Takes a toy's drive from a gear at its left side to a tail that points backward.
- Datum: the wheel's axis, a fixed 2 mm steel shaft; z counts to the left from the toy's middle plane.
- Driving gear: 30 teeth, module 0.75, 20 degrees, no shift, z 6.1 to 8.3, 15.26 mm away. This wheel turns three times as fast.
- Tail's pinion: 8 teeth, module 0.75, shift 0.15, tip radius 3.82 mm. Its axis lies in the middle plane and crosses the datum axis. Its teeth reach from 7.8 to 10.7 mm out, its nose in to 6 mm. The tail turns three times as fast again.
- Shells at z -10 and 10; the tail's bearing begins 11.5 mm out.
- Up to 165 rpm and 2 N mm, dry. A child twisting the tail can put 60 N mm on its pinion.
- 100,000 a year.

Two ratios of three give 10 spur teeth against the 30, and 24 face teeth against the tail's 8. Both sets turn together, so they are one ABS moulding; 2 N mm is little load. A child's twist can put 60 / 3 = 20 N on a face tooth. If the drive is blocked, the wheel then carries 3 x 60 = 180 N mm, which puts 180 / 3.75 = 48 N on a spur tooth. Either may strip, the spur tooth first: it is 1.64 mm high, 1.17 mm thick at the root and meshes over 2.2 mm, so 48 N at its tip bends it with 6 x 48 x 1.64 / (2.2 x 1.17²) = 157 MPa, and ABS bears about 40. The tail must therefore snap into its pinion, so that it can't be pulled out, and slip round in it at 10 N mm. That leaves 3 x 10 / 3.75 = 8 N on a spur tooth, or 26 MPa, while the drive puts at most 2 / 3 = 0.7 N mm on the tail.

The spur teeth have a shift of 0.35 to fill the 15.26 mm. They and the boss behind them stay within 4.9 mm radius, 1.1 mm clear of the pinion's nose.

The face teeth stand to the right of the tail's axis, between 8.8 and 10 mm radius. Further in, the turning pinion would undercut them. They sit on a narrow ring carried by three ribbed spokes, 1.2 mm thick without the ribs.

The pinion pushes the wheel to the right, so its hub runs against the shell there, at z -10. The left end stops at 9.8 mm, which leaves 0.2 mm of float. The bore is 2.08 mm over its middle 10 mm, closer than a plain running fit, because the face teeth's depth of mesh depends on it.

CAD program (CadQuery, mm):

```python
"""Tail wheel."""

from math import acos, asin, atan2, cos, degrees, dist, hypot, pi, radians, sin, sqrt, tan
import cadquery as cq


def polar(radius, angle, start=(0, 0)):
    return (start[0] + radius * cos(radians(angle)), start[1] + radius * sin(radians(angle)))


def bearing(a, b):
    return degrees(atan2(b[1] - a[1], b[0] - a[0]))


DRAFT = tan(radians(1))
GEAR_PLAY = 0.08  # on the diameter, where the wheel runs on its steel shaft; the face teeth's depth of mesh hangs on it
END_PLAY = 0.2
FINE, COARSE = 0.4, 0.75
PRESSURE_ANGLE = radians(20)
BACKLASH, PINION_ADDENDUM = 0.16, 0.94  # in modules
WHEEL_ADDENDUM, DEDENDUM = {FINE: 1.2, COARSE: 1.05}, {FINE: 1.45, COARSE: 1.25}  # the fine teeth are long, and stay in mesh with all play taken up
CROWN_ADDENDUM, CROWN_CLEARANCE, CROWN_RELIEF, CROWN_BACKLASH = 0.9, 0.5, 0.25, 0.08  # in modules; the relief is how much deeper the pinion could mesh
AXLE_PINION = (COARSE, 10, 0.35)
CENTRE_GEAR = (COARSE, 30, 0)
TAIL_CROWN_TEETH = 24
TAIL_PINION = (COARSE, 8, 0.15)
WHEELBASE = 30.2
REAR_AXLE, FRONT_AXLE = (0, 0), (WHEELBASE, 0)
CENTRE_SHAFT = (WHEELBASE / 2, 2.2)
UPPER_SHAFT = polar(dist(REAR_AXLE, CENTRE_SHAFT), 130.5, CENTRE_SHAFT)
TAIL_WAY = 166
LONG_SHAFT_D = 2
PLATE_RIM = 10
BODY_TEETH = (6.1, 8.3)
HUB_D = 4.2
HUB_END = PLATE_RIM - END_PLAY
TAIL_CROWN_RADII = (8.8, 10)  # further in, the pinion would undercut the teeth
TAIL_RING_R, TAIL_WEB, TAIL_SPOKE = 8.1, 1.2, 3.2
LONG_PINION = (-2.4, 8.6)
TAIL_WHEEL_LAND = (-5, 5)
RIB, RIB_HIGH = 1.1, 0.7
SPOKES = 3


def meshed(angle, gear, at, other, other_at):
    """The angle of a tooth of the other gear, when this one has a tooth at angle."""
    way = bearing(at, other_at)
    return way + 180 - (angle - way) * gear[1] / other[1] + 180 / other[1]


def nearest(angle, step, wanted):
    return angle + step * round((wanted - angle) / step)


FRONT_ANGLE = 272
CENTRE_ANGLE = nearest(meshed(FRONT_ANGLE, AXLE_PINION, FRONT_AXLE, CENTRE_GEAR, CENTRE_SHAFT), 12, 252)
TAIL_WHEEL_ANGLE = nearest(meshed(CENTRE_ANGLE, CENTRE_GEAR, CENTRE_SHAFT, AXLE_PINION, UPPER_SHAFT), 36, 135)


def turned(*steps):
    """A round solid along z through steps (diameter, z)."""
    points = [(0, steps[0][1]), *((d / 2, z) for d, z in steps), (0, steps[-1][1])]
    return cq.Workplane("XZ").polyline(points).close().revolve(360, (0, 0, 0), (0, 1, 0))


def boss(d, root, tip):
    return turned((d + 2 * abs(tip - root) * DRAFT, root), (d, tip))


def long_bore(d, z0, land, z1):
    """A running bore between the two heights of land, which opens toward both ends for its core pins."""
    flare = lambda z, start: d + 1.2 * DRAFT * abs(z - start)
    return turned((d + 0.7, z0), (flare(z0, land[0]), z0 + 0.2), (d, land[0]), (d, land[1]), (flare(z1, land[1]), z1 - 0.2), (d + 0.5, z1))


def involute(angle):
    return tan(angle) - angle


def tooth_half(gear, r):
    """Half the angle that a tooth fills at radius r."""
    module, teeth, shift = gear
    base = module * teeth / 2 * cos(PRESSURE_ANGLE)
    return (pi / 2 + 2 * shift * tan(PRESSURE_ANGLE) - BACKLASH / 2) / teeth + involute(PRESSURE_ANGLE) - involute(acos(min(base / r, 1)))


def tip_radius(gear):
    return gear[0] * (gear[1] / 2 + gear[2] + (PINION_ADDENDUM if gear[2] > 0 else WHEEL_ADDENDUM[gear[0]]))


def toothed(gear, z, grow=0.0):
    """The outline of an involute gear with a tooth on +x."""
    module, teeth, shift = gear
    root, tip = module * (teeth / 2 + shift - DEDENDUM[module]), tip_radius(gear)
    start = max(module * teeth / 2 * cos(PRESSURE_ANGLE), root + 0.15 * module)
    edges = []
    for k in range(teeth):
        spot = lambda r, side, k=k: cq.Vector(*polar(r + grow * (r in (root, tip)), 360 * k / teeth + side * degrees(tooth_half(gear, r) + grow / r)), z)
        for side in (-1, 1):
            edges += [
                cq.Edge.makeLine(spot(root, side), spot(start, side)),
                cq.Edge.makeThreePointArc(spot(start, side), spot((2 * start + tip) / 3, side), spot(tip, side)),
            ]
        edges.append(cq.Edge.makeThreePointArc(spot(tip, -1), spot(tip, 0), spot(tip, 1)))
        edges.append(cq.Edge.makeThreePointArc(spot(root, 1), spot(root, 0, k + 0.5), spot(root, -1, k + 1)))
    return cq.Wire.assembleEdges(edges)


def crown_root(pinion):
    """How far the gaps of a crown wheel lie from the axis of its pinion."""
    return tip_radius(pinion) + CROWN_CLEARANCE * pinion[0]


def crown_half(pinion, teeth, radius, depth):
    """Half the width that the turning pinion leaves of a face tooth, at this radius of the wheel and this distance from the pinion's axis."""
    ratio, reach = teeth / pinion[1], sqrt(tip_radius(pinion) ** 2 - depth**2)
    gap = lambda y: pi / pinion[1] - tooth_half(pinion, hypot(y, depth)) - atan2(y, depth)
    return radius * min(gap(y) / ratio + asin(y / radius) for y in (reach * k / 100 for k in range(-100, 101)))


def crown_tooth(pinion, teeth, radii):
    """One face tooth on +x, generated by a pinion whose axis lies in z = 0, with backlash and relieved tips."""
    module, count, shift = pinion
    tip, flank_end, root, sections = module * (count / 2 + shift - CROWN_ADDENDUM), tip_radius(pinion) - 0.3 * module, crown_root(pinion) + 0.1, []
    depths = [tip + (flank_end - tip) * part for part in (0, 0.2, 0.5, 1)]
    for radius in radii:
        halves = [min(crown_half(pinion, teeth, radius, depth - closer * module) for closer in (0, CROWN_RELIEF)) - CROWN_BACKLASH * module / 2 for depth in depths]
        foot = (halves[-1] + 0.3 * (root - flank_end), root)
        flanks = [[cq.Vector(radius, side * half, -depth) for half, depth in (*zip(halves, depths), foot)] for side in (-1, 1)]
        sections.append(
            cq.Wire.assembleEdges(
                [
                    *(cq.Edge.makeSpline(flank, parameters=[*depths, root]) for flank in flanks),
                    *(cq.Edge.makeLine(flanks[0][end], flanks[1][end]) for end in (0, -1)),
                ]
            )
        )
    return cq.Solid.makeLoft(sections, True)


face = -crown_root(TAIL_PINION)
back, outer = face - TAIL_WEB, TAIL_CROWN_RADII[1] + 0.05

web = (
    cq.Sketch()
    .circle(outer)
    .circle(TAIL_RING_R, mode="s")
    .circle(tip_radius(AXLE_PINION) + 0.3)
    .parray(outer / 2 - 0.5, 0, 360, SPOKES)
    .rect(outer - 1, TAIL_SPOKE)
    .reset()
    .clean()
)
ribs = (
    cq.Sketch()
    .circle(outer - 0.6)
    .circle(outer - 0.6 - RIB, mode="s")
    .circle(HUB_D - 0.4)
    .parray(outer / 2 - 0.5, 0, 360, SPOKES)
    .rect(outer - 1, RIB)
    .reset()
    .clean()
)
wheel = cq.Workplane("XY", origin=(0, 0, back)).placeSketch(web).extrude(TAIL_WEB)
wheel = wheel.union(cq.Workplane("XY", origin=(0, 0, back)).placeSketch(ribs).extrude(-RIB_HIGH))

tooth = crown_tooth(TAIL_PINION, TAIL_CROWN_TEETH, TAIL_CROWN_RADII)
first = TAIL_WHEEL_ANGLE - TAIL_WAY + 180 / TAIL_CROWN_TEETH
crown = [tooth.rotate(cq.Vector(0, 0, 0), cq.Vector(0, 0, 1), first + 360 * k / TAIL_CROWN_TEETH) for k in range(TAIL_CROWN_TEETH)]
wheel = wheel.union(cq.Workplane("XY").newObject(crown))

taper = 0.6 * DRAFT
pinion = cq.Solid.makeLoft([toothed(AXLE_PINION, z, (BODY_TEETH[0] - z) * taper) for z in LONG_PINION], True)
wheel = (
    wheel.union(boss(2 * tip_radius(AXLE_PINION) + 0.3, face, LONG_PINION[0]))
    .union(cq.Workplane(obj=pinion))
    .union(boss(HUB_D + 0.2, back, -PLATE_RIM))
    .union(boss(HUB_D + 0.2, LONG_PINION[1], HUB_END))
    .cut(long_bore(LONG_SHAFT_D + GEAR_PLAY, -PLATE_RIM, TAIL_WHEEL_LAND, HUB_END))
)

result = wheel
```
